- Closes the back of an instrument: a tower, x -125 to 0 and z 19 to 285, under a wider head, x -342 to -7.5 and z 285 to 468. A side rail, x -7.5 to 0, runs beside the head as far back as the panel's outer face. Datum: right edge seen from the front, on the bench; positions (x, z).
- M4 nuts wait in the frame at (-115/-75/-35, 26), (-12, 100/260), (-113, 100/320), (-320/-30, 375), (-320/-30, 457).
- Two 50 mm fans, M3 holes 40 apart: (-130, 418) and (-70, 325). The tower's fan needs fresh air from low down.
- Mains inlet, body 47 x 27.4, at (-265, 418); data sockets, 38 x 27.4, at (-195, 418). Each has M3 screws 20 above and below.
- Rubber grommets for 20 mm holes at (-34, 140) and (-60, 418).
- M4 earth stud at (-310, 425).
- Plugs are pushed in and pulled out by hand. Yearly need: 800.

The M4 nuts sit in the frame, so the panel can be flat: 1.5 mm DC01, laser cut in an L shape and powder coated. It needs no bends. It stays 1 to 2 mm inside the body's outline at the top and the outer sides, and 0.5 mm clear of the side rail, so small errors in the frame do not make it stand proud there. At the tower's left edge and foot and at the head's underside it is flush, and such errors can show.

Eleven 4.5 mm holes take the M4 screws. The mains and data openings are 28 mm high, 47.5 and 38.5 mm wide, which leaves about a quarter of a millimetre on each side of the bodies. The flanges of those units cover the gap.

Each fan blows through five slots of 42 x 4 mm at 6.5 mm pitch. At 4 mm they keep fingers from the blades. Two more groups of the same slots lie at z 60 and 100, so that air crosses the tower from bottom to top before it meets the fan at z 325. The earth stud has its own 4 mm hole.

CAD program (FreeCAD, mm):

```python
"""Rear panel. x and z are from the datum; y runs back from the instrument's front."""

import FreeCAD as App
import Part
from FreeCAD import Vector

Y = Vector(0, 1, 0)
T = 1.5  # sheet thickness
DEPTH = 393
TOWER_W = 125
HEAD_W = 342
HEAD_Z = 285
ROOF_Z = 468
BACK_Y = DEPTH - T
M3_CLEAR = 3.4
M4_CLEAR = 4.5
GROMMET_HOLE = 20
RAIL_T = 7.5

# Places on the panel are (x, z)
FANS = [(-130, 418), (-70, 325)]
INLET, DATA_PORTS = (-265, 418), (-195, 418)
EARTHS = [(-310, 425)]
FAN_HOLES = [(x, z) for x in (-20, 20) for z in (-20, 20)]
INLET_HOLES = [(0, -20), (0, 20)]
M4X8 = {
    "back base": [(x, 26) for x in (-115, -75, -35)],
    "back side": [(-12, z) for z in (100, 260)],
    "back wall": [(-113, z) for z in (100, 320)],
    "back deck": [(x, 375) for x in (-320, -30)],
    "back hood": [(x, 457) for x in (-320, -30)],
}
M3X12 = [(x + u, z + v) for x, z in (INLET, DATA_PORTS) for u, v in INLET_HOLES]
FAN_SCREWS = [(x + u, z + v) for x, z in FANS for u, v in FAN_HOLES]
GROMMETS = [(-34, 140), (-60, 418)]


def pierce(places, d):
    return [Part.makeCylinder(d / 2, 10, Vector(x, DEPTH - 5, z), Y) for x, z in places]


def slot(x, z, length, width):
    """A cutter for a slot along x, centred on (x, z)."""
    r = width / 2
    a = length / 2 - r
    y = BACK_Y - 1
    p1, p2 = Vector(x - a, y, z - r), Vector(x + a, y, z - r)
    p3, p4 = Vector(x + a, y, z + r), Vector(x - a, y, z + r)
    wire = Part.Wire([
        Part.LineSegment(p1, p2).toShape(),
        Part.Arc(p2, Vector(x + a + r, y, z), p3).toShape(),
        Part.LineSegment(p3, p4).toShape(),
        Part.Arc(p4, Vector(x - a - r, y, z), p1).toShape(),
    ])
    return Part.Face(wire).extrude(Y * (T + 2))


left, right = -HEAD_W + 2, -RAIL_T - 0.5
points = [(-TOWER_W, 19), (-2, 19), (-2, HEAD_Z - 1), (right, HEAD_Z - 1), (right, ROOF_Z - 1), (left, ROOF_Z - 1),
          (left, HEAD_Z), (-TOWER_W, HEAD_Z)]
outline = Part.makePolygon([Vector(x, BACK_Y, z) for x, z in points + points[:1]])
panel = Part.Face(outline).extrude(Y * T)

cutters = []
for places in M4X8.values():
    cutters += pierce(places, M4_CLEAR)
cutters += pierce(GROMMETS, GROMMET_HOLE)
cutters += pierce(FAN_SCREWS + M3X12, M3_CLEAR)
cutters += pierce(EARTHS, 4)
for (x, z), width in ((INLET, 47.5), (DATA_PORTS, 38.5)):
    cutters.append(Part.makeBox(width, 6, 28, Vector(x - width / 2, DEPTH - 3, z - 14)))
for x, z in [*FANS, (-70, 60), (-70, 100)]:
    cutters += [slot(x, z + 6.5 * i, 42, 4) for i in range(-2, 3)]

result = panel.cut(cutters)
Part.show(result)
```
